Two servo motors lie in an open bay along a robot's forearm, and this gasket keeps coolant and oil from entering under the bay's cover. The joint is a flat rim, 112 mm across its outer edges and 285 mm long, which runs round one end and both sides and is open at the other end, where another seal takes over; measured from the closed end, the bay's opening begins at 10 mm, is 92 mm wide as far as 120 mm and 96 mm wide from 150 mm on, and on one side a milled relief takes it out to 50.5 mm from the middle between 268 mm and the open end; eight M4 screws pass at 46, 111, 176 and 241 mm, 51 mm to either side of the middle, and the cover closes to a gap of 0.8 mm. We need 1,500 a year.

Coolant and oil together point to NBR. A sheet of 1 mm, closed to 0.8, is squeezed by 20%, enough to follow a milled aluminium rim. Rubber keeps its volume, so the limbs bulge by about 1.2 mm at either edge, where they touch nothing that moves.

The shape is a flat U with limbs 10 mm wide, cut in one stroke on a steel-rule die. That tool is cheap enough for 1,500 a year, and the holes come with the outline. One piece has no joints at the corners, where a leak would start.

The inner edge runs straight at 46 mm from the middle; where the bay widens, it overhangs by 2 mm, and at the relief by up to 4.5 mm, which leaves 5.5 mm of rubber on the rim. The screw holes are 4.5 mm and lie in the centre of the limbs, with 2.75 mm of rubber on either side. At the four holes at 176 and 241 mm, however, only 0.75 mm of the rubber on the bay's side lies on the rim, too little to hold back coolant that creeps down past a screw. All eight screws therefore go in with sealant under their heads, besides the threadlocker on their threads, and get fresh sealant whenever the cover has been off. The ends are cut square, to butt against the end seal.

The part in build123d (millimetres):

```python
"""Rim gasket, in the forearm's frame: x runs along the limbs, with the closed end at x = 190; z runs across, from the middle; the sheet lies from y = -70 to -71."""

from functools import cache
from math import acos, atan2, ceil, cos, degrees, hypot, radians, sin, tan
from typing import NamedTuple
from build123d import *

PITCH = {3: 0.5, 4: 0.7, 5: 0.8, 6: 1, 8: 1.25, 10: 1.5}
CLEARANCE = {3: 3.4, 4: 4.5, 5: 5.5, 6: 6.6, 8: 9, 10: 11}
COUNTERBORE = {3: 6.5, 4: 8, 5: 10, 6: 11, 8: 14, 10: 18}
CAP_HEAD = {3: (5.5, 2.5), 4: (7, 3), 5: (8.5, 4), 6: (10, 5), 8: (13, 6), 10: (16, 8)}  # ISO 4762: head, key
BUTTON_HEAD = {3: (5.7, 2), 4: (7.6, 2.5), 5: (9.5, 3), 6: (10.5, 4), 8: (14, 5)}  # ISO 7380: head, key


def toward(way):
    return Vector(*[(-1 if way[0] == "-" else 1) * (way[-1] == axis) for axis in "XYZ"])


def spot(way, level, point=(0, 0)):
    u, v = point[:2]
    return Vector({"X": (level, u, v), "Y": (u, level, v), "Z": (u, v, level)}[way[-1]])


def place(way, level, point=(0, 0), turn=0):
    return Location(Plane(spot(way, level, point), toward("Y" if way[-1] == "X" else "X"), toward(way))) * Rot(0, 0, turn)


def polar(radius, angle, centre=(0, 0)):
    return centre[0] + radius * cos(radians(angle)), centre[1] + radius * sin(radians(angle))


def ring_of(count, circle, start=0, centre=(0, 0)):
    return [polar(circle / 2, start + 360 * k / count, centre) for k in range(count)]


def oblong(u0, u1, v0, v1, radius=0):
    return [(u0, v0, radius), (u1, v0, radius), (u1, v1, radius), (u0, v1, radius)]


def mirrored(half):
    """An outline that is symmetric about v = 0."""
    return [*half, *[(c[0], -c[1], *c[2:]) for c in reversed(half) if c[1]]]


def legs(corners):
    """Each corner with the directions of its two sides, and its radius."""
    points = [Vector(*c[:2]) for c in corners]
    for k, p in enumerate(points):
        yield p, (points[k - 1] - p).normalized(), (points[(k + 1) % len(points)] - p).normalized(), (*corners[k], 0)[2]


def rounded(corners):
    """Each corner as its point, or as start, middle and end of its arc."""
    for p, a, b, radius in legs(corners):
        half = acos(a.dot(b)) / 2
        arc = [p + a * (radius / tan(half)), p + (a + b).normalized() * (radius / sin(half) - radius), p + b * (radius / tan(half))] if radius else [p]
        yield [(q.X, q.Y) for q in arc]


def sketch(way, level, corners):
    """A face from a list of corners, or from a circle (u, v, d)."""
    if isinstance(corners, tuple):
        return Face(Wire.make_circle(corners[2] / 2, Plane(place(way, level, corners))))
    runs = [[spot(way, level, p) for p in run] for run in rounded(corners)]
    sides = []
    for run, following in zip(runs, [*runs[1:], runs[0]]):
        sides += [Edge.make_three_point_arc(*run)] if len(run) == 3 else []
        sides.append(Edge.make_line(run[-1], following[0]))
    return Face(Wire(sides))


def prism(way, corners, low, high, mode=Mode.ADD):
    extrude(sketch(way, low, corners), high - low, dir=toward(way[-1]), mode=mode)


def spin(corners, at=Location(), mode=Mode.ADD):
    """Revolves an outline of (radius, z) about the z axis of a place."""
    revolve(sketch("Y", 0, corners).moved(at), Axis(at.position, Plane(at).z_dir), mode=mode)


def spun(corners):
    return Solid.revolve(sketch("Y", 0, corners), 360, Axis.Z)


class Holes(NamedTuple):
    """Like holes, each under its place: drilled at core size, then tapped or reamed to d, below a counterbore."""
    name: str
    places: list
    core: float
    drilled: float
    d: float = 0
    depth: float = 0
    pitch: float = 0
    sink_d: float = 0
    sink: float = 0

    def rooms(self):
        side = [(0, -self.drilled - self.core / 2 * tan(radians(20))), (self.core / 2, -self.drilled)]
        if self.d:
            side += [(self.core / 2, -self.depth), (self.d / 2, -self.depth)]
        side += [(self.d / 2, -0.3), (self.d / 2 + 0.3, 0)] if 0 < self.d < 14 and not self.pitch else [(side[-1][0], 0)]
        if self.sink:
            side += [(self.sink_d / 2, 0), (self.sink_d / 2, self.sink)]
        room = spun(list(dict.fromkeys([*side, (0, self.sink)])))
        return [room.moved(at) for at in self.places]


class Screws(NamedTuple):
    """A set of screws, in the forearm's frame. The heads look along way and bear at level; grip is what they clamp.

    Cap screws are class 12.9. All go in with threadlocker.
    """
    name: str
    way: str
    level: float
    points: list
    size: int
    length: int
    grip: float
    kind: str = "ISO4762"

    def places(self, inside=Location(), down=0):
        return [inside.inverse() * place(self.way, self.level, p) * Pos(0, 0, -down) for p in self.points]

    def cleared(self, inside=Location(), sink=0, skip=0, wall=None):
        return Holes(self.name, self.places(inside, skip), CLEARANCE[self.size], (wall or self.grip - skip) + 1, sink_d=COUNTERBORE[self.size], sink=sink)

    def tapped(self, inside=Location(), through=0):
        pitch = PITCH[self.size]
        depth = ceil((through or self.length - self.grip) + 2 * pitch)
        return Holes(self.name, self.places(inside, self.grip), round(self.size - pitch, 1), depth + 2 * pitch, self.size, depth, pitch)

    def threads(self, inside=Location()):
        holes = self.tapped(inside)
        return [thread(self.size, at, holes.depth) for at in holes.places]

    @property
    def copies(self):
        return copies(self.name, len(self.points))

    def on(self, link=Location()):
        return [link * at * make_screw(self.kind, self.size, self.length) for at in self.places()]


def thread(d, at, depth, pitch=None, male=False):
    return {"male": male, "d": d, "pitch": pitch or PITCH[d], "from": list(at.position), "to": list((at * Pos(0, 0, -depth)).position)}


def copies(name, count, first=1):
    return [f"{name}-{first + k}" for k in range(count)]


class Panel(NamedTuple):
    """A flat of a sheet piece. Holes are (u, v, d) or outlines. A flange (p, q, angle, panel) bends up on the left of p to q."""
    corners: list
    holes: list = ()
    flanges: list = ()


class Sheet(NamedTuple):
    """A bent piece; its inside radius is its thickness."""
    thickness: float
    at: Location
    panel: Panel


def bend_places(thickness, at, p, q, angle):
    """A bend's edge, its axis, and the flange beyond it."""
    edge = at * Pos(*p) * Rot(0, 0, degrees(atan2(q[1] - p[1], q[0] - p[0])))
    centre = Pos(0, 0, 2 * thickness if angle > 0 else -thickness)
    return edge, Axis((edge * centre).position, Plane(edge).x_dir * angle), edge * centre * Rot(angle, 0, 0) * centre.inverse()


def fold(thickness, at, panel):
    extrude(sketch("Z", 0, panel.corners).moved(at), thickness, dir=Plane(at).z_dir)
    if panel.holes:
        extrude([sketch("Z", 0, hole).moved(at) for hole in panel.holes], thickness, dir=Plane(at).z_dir, mode=Mode.SUBTRACT)
    for p, q, angle, flange in panel.flanges:
        edge, axis, beyond = bend_places(thickness, at, p, q, angle)
        revolve(sketch("Y", 0, oblong(0, hypot(q[0] - p[0], q[1] - p[1]), 0, thickness)).moved(edge), axis, abs(angle))
        fold(thickness, beyond, flange)


def pierced(screws, flip=1):
    return [(u, flip * v, CLEARANCE[screws.size]) for u, v in screws.points]


MOTOR_PLATE = 12
FOREARM_HALF = 56
FOREARM_RIM = -70
ROOT_WALL = 202
WRIST_JOINT = 490
J5_MOTOR_FACE = WRIST_JOINT - MOTOR_PLATE
RIM_SEAL, END_SEAL = (1, 0.8), (4, 2.5)
COVER_END = J5_MOTOR_FACE - END_SEAL[1]
# These also get sealant under their heads: at the last four, only 0.75 of squeezed rubber lies between hole and bay
FOREARM_COVER_SCREWS = Screws("Forearm cover screw", "-Y", FOREARM_RIM - 13, [(x, z) for x in range(236, 440, 65) for z in (-51, 51)], 4, 20, 13)
COVER_ROWS = [(190, -75, -79), (202, -77, -84), (228, -88, -106), (310, -93, -118), (J5_MOTOR_FACE + 0.5, -93, -118)]
RIM_GASKET = Sheet(RIM_SEAL[0], place("-Y", FOREARM_RIM), Panel(
    mirrored([(ROOT_WALL - 2, 46, 8), (COVER_END, 46), (COVER_END, FOREARM_HALF), (COVER_ROWS[0][0], FOREARM_HALF, 1)]), pierced(FOREARM_COVER_SCREWS)))


def hex_socket(across, top, depth):
    prism("Z", ring_of(6, across / cos(radians(30))), top - depth, top + 1, Mode.SUBTRACT)


@cache
def make_screw(kind, size, length):
    head, key = (CAP_HEAD if kind == "ISO4762" else BUTTON_HEAD)[size]
    height, tip = size * (1 if kind == "ISO4762" else 0.55), min(0.12 * size, 0.6)
    crown = [(head / 2, 0.9 * height), (0.45 * head, height)] if kind == "ISO4762" else [(head / 2, 0.15 * height), (0.45 * head, 0.4 * height), (0.21 * head, height)]
    with BuildPart() as screw:
        spin([(0, -length), (size / 2 - tip, -length), (size / 2, tip - length), (size / 2, 0), (head / 2, 0), *crown, (0, height)])
        hex_socket(key, height, 0.55 * height)
    return screw.part


with BuildPart() as gasket:
    fold(*RIM_GASKET)

result = gasket.part
```
